A 26 kg vacuum pump has to ride on the deck of a climbing robot, and its feet are wider apart than the deck. Please design what joins them.

The datum is the middle of the deck's top, with x forward. The deck is 144 mm wide, with M8 threads at x = -222 and -54, y = ±63. The pump stands on four rubber mounts, 22 mm across and 15 mm high, at x = -219 and 3, y = ±100. Each mount has an M6 thread in its underside. Under the front mounts stand the pins of the middle legs' hips, 19.5 mm across at x = 0, y = ±88. They end 5.4 mm below the deck's top.

The robot also hangs on upright blades. The pump's weight then acts along the deck, about 140 mm above it, while the pump runs. Between its feet, the pump's underside lies 36 mm above theirs. Rain is normal. Twenty a year, and no money for tools.

The feet stand 28 mm outside the deck's edges, so the part must bridge sideways without much height. On an upright blade the pump's 255 N at 140 mm adds 255 × 140 / (222 × 2) = 80 N at each foot, up or down.

A flat sheet would flex under the running pump. I bend both long edges up to a height of 16 mm, which stiffens the tray between front and rear feet. It is 4 mm 5052, which bends well and resists rain, and measures 256 × 238 mm. A laser and two bends make it without tools.

The flat reaches 111 mm from the middle, exactly to the mounts' outer edges, before the 4 mm inner bend radius starts.

Four 9 mm holes fit the deck's M8 threads. Four 6.6 mm holes take the mounts' screws from below. Their heads hang beside the deck, so the tray can lie flat on it. They must be button heads: these are 3.3 mm high and clear the hip pins by 2.1 mm, while 6 mm cap heads would strike the pins at the front.

CAD program (FreeCAD, mm):

```python
"""Pump tray."""

import FreeCAD as App
import Part
from FreeCAD import Vector

TRAY_FROM, TRAY_TO, TRAY_HALF, TRAY_T, TRAY_H = -236, 20, 119, 4, 16
PUMP_FEET = [(x, y) for x in (-219, 3) for y in (-100, 100)]
TRAY_SCREWS = [(x, y) for x in (-222, -54) for y in (-63, 63)]
CLEAR = {2: 2.4, 2.5: 2.9, 3: 3.4, 4: 4.5, 5: 5.5, 6: 6.6, 8: 9}


def rounded_box(start, end, half, z0, z1, radius):
    """A box along x, with its two long bottom edges rounded."""
    box = Part.makeBox(end - start, 2 * half, z1 - z0, Vector(start, -half, z0))
    edges = [e for e in box.Edges
             if abs(e.CenterOfMass.z - z0) < 1e-3 and abs(abs(e.CenterOfMass.y) - half) < 1e-3]
    return box.makeFillet(radius, edges)


def drill(points, d):
    return [Part.makeCylinder(d / 2, TRAY_T, Vector(x, y, 0)) for x, y in points]


tray = rounded_box(TRAY_FROM, TRAY_TO, TRAY_HALF, 0, TRAY_H, 2 * TRAY_T)
# the inside runs out past both ends and the top
inside = rounded_box(TRAY_FROM - 1, TRAY_TO + 1, TRAY_HALF - TRAY_T, TRAY_T, TRAY_H + 1, TRAY_T)
part = tray.cut(inside)
part = part.cut(drill(TRAY_SCREWS, CLEAR[8]) + drill(PUMP_FEET, CLEAR[6]))

result = part.removeSplitter()
Part.show(result)
```
